Crews open this cover in the field to reach a drone's battery and radios. It closes the top of the body from 298 to 624 mm aft of the nose, above a level 62 mm over the propeller axis; the opening's lower corners have a 12 mm radius. It must lie flush with a body that is about 186 wide with its top at 101 at station 375, and 204 wide with its top at 107 at station 540. Four M3 threads face outward, 40 mm each side of centre and 70 up, at stations 314 and 608. It also carries two aerials with M6 studs 14 mm long, seated at 370 (102 up) and 538 (108 up); the taller is a 180 mm whip. Expect rain, airflow and 11 g at launch. Forty a year.

A flush, doubly curved cover with bosses inside would need a costly mould, and 40 a year don't repay one. I sinter it in PA12 and paint it. The shell is 1.5 mm thick and stands 0.6 mm clear of the opening all round, so a printed edge still drops in. Left open, that gap would let rain in on the battery and radios, since no lip or seal lies under it. I therefore supply each aircraft with a roll of weatherproof tape 25 mm wide, and crews wipe the skin dry and tape over the whole gap each time they close the cover. That takes just over a metre. Along the flanks two thirds of the tape's width go on the cover, so that it shuts the screw wells too.

The threads face sideways, so the screws enter through the flanks and no head stands in the airflow on top. A 10 mm boss runs in from each flank to 0.1 mm from the thread's face. The heads sit in 6.5 mm wells, 12 mm out from the threads. A 16 mm screw thus clamps 12 mm of nylon and still has 4 mm of thread.

A 1.5 mm wall alone would flex under the whip. Each aerial therefore stands on a pad 20 mm across and 6 mm thick, which leaves 8 mm of stud for a lock nut inside.

The model, in CadQuery:

```python
"""Hatch."""

import math
import cadquery as cq

LEFT, RIGHT = SIDES = (-1, 1)
BOND = 0.1
COVER_WALL = 1.5
CLEAR = {3: 3.4, 4: 4.5, 5: 5.5, 6: 6.6, 8: 9, 10: 11, 12: 12.5}
BODY_FRONT = 262
BODY_REAR = 1766
BODY = [(BODY_FRONT, 85, -77, 93, 2), (375, 93, -81, 101, 2.15), (540, 102, -86, 107, 2.4), (690, 105, -88, 108, 2.5), (770, 105, -88, 110, 2.5),
        (865, 105, -88, 129, 2.5), (960, 105, -88, 139, 2.5), (1090, 105, -88, 135, 2.5), (1270, 103, -85, 114, 2.5), (1450, 95, -82, 96, 2.45),
        (1600, 86, -82, 86, 2.4), (BODY_REAR, 72, -78, 72, 2.3)]
HATCH_X, HATCH_Z, NOTCH_R = (298, 624), 62, 12
WHIP_X = 370
ROD_AERIAL_X = 538
AERIAL_SEATS = [(WHIP_X, 102), (ROD_AERIAL_X, 108)]
HATCH_SCREW_X = (314, 608)
HATCH_SCREW_Z = 70
HATCH_BAR_W = 80


def rod(start, end, d):
    """A round boss or hole from one point to another."""
    run = cq.Vector(end) - cq.Vector(start)
    return cq.Workplane(obj=cq.Solid.makeCylinder(d / 2, run.Length, cq.Vector(start), run))


def row_at(rows, x):
    """The row at a station, on curves through the rows that never overshoot them."""
    rates = [[(v - u) / (b[0] - a[0]) for u, v in zip(a, b)] for a, b in zip(rows, rows[1:])]
    slopes = [rates[0], *([2 * p * q / (p + q) if p * q > 0 else 0 for p, q in zip(a, b)] for a, b in zip(rates, rates[1:])), rates[-1]]
    k = sum(row[0] < x for row in rows[1:-1])
    h = rows[k + 1][0] - rows[k][0]
    t = (x - rows[k][0]) / h
    return [(1 + 2 * t) * (1 - t) ** 2 * a + t * (1 - t) ** 2 * h * p + t * t * (3 - 2 * t) * b + t * t * (t - 1) * h * q
            for a, b, p, q in zip(rows[k], rows[k + 1], slopes[k], slopes[k + 1])]


def flank(row, inset, side, draft=0.0):
    """One side of a section, from spine to keel; full sections lean away from the seam by the draft."""
    x, half, bottom, top, full = row
    half, high, lean, points = half - inset, (top - bottom) / 2 - inset, draft * (full - 2), []
    for k in range(17):
        v, u = math.cos(math.pi * k / 16), math.sin(math.pi * k / 16)
        reach = (abs(u) ** full + abs(v) ** full) ** (-1 / full)
        points.append(cq.Vector(x, side * half * u * reach, (top + bottom) / 2 + high * v * reach * (1 - lean * u * reach)))
    ends = [cq.Vector(0, way * side * half, -lean * high) * (math.pi / 16) for way in (1, -1)]
    return cq.Edge.makeSpline(points, tangents=ends, parameters=list(range(17)), scale=False)


def stations(rows, count):
    first, last = rows[0][0], rows[-1][0]
    return [row_at(rows, first + (last - first) * k / count) for k in range(count + 1)]


def fuselage(inset=0.0):
    sections = [cq.Wire.assembleEdges([flank(row, inset, side, draft=0.1) for side in SIDES]) for row in stations(BODY, 24)]
    return cq.Workplane(obj=cq.Solid.makeLoft(sections))


less = 0.6  # the gap is taped over against rain at each closing
hatch = (
    cq.Workplane("XY", origin=(HATCH_X[0] + less, 0, HATCH_Z + less))
    .box(HATCH_X[1] - HATCH_X[0] - 2 * less, 300, 160 - HATCH_Z - less, centered=(False, True, False))
    .edges("|Y").edges("<Z").fillet(NOTCH_R - less)
    .cut(fuselage(COVER_WALL))
)
for x in HATCH_SCREW_X:
    for side in SIDES:
        hatch = hatch.union(rod((x, side * (HATCH_BAR_W / 2 + BOND), HATCH_SCREW_Z), (x, side * 110, HATCH_SCREW_Z), 10))
hatch = hatch.intersect(fuselage())
for x, z in AERIAL_SEATS:
    hatch = hatch.union(rod((x, 0, z - 6), (x, 0, z), 20))
    hatch = hatch.cut(rod((x, 0, z - 6), (x, 0, z), CLEAR[6]))
for x in HATCH_SCREW_X:
    hatch = hatch.cut(rod((x, -110, HATCH_SCREW_Z), (x, 110, HATCH_SCREW_Z), CLEAR[3]))
    for side in SIDES:
        hatch = hatch.cut(rod((x, side * (HATCH_BAR_W / 2 + 12), HATCH_SCREW_Z), (x, side * 110, HATCH_SCREW_Z), 6.5))

result = hatch
```
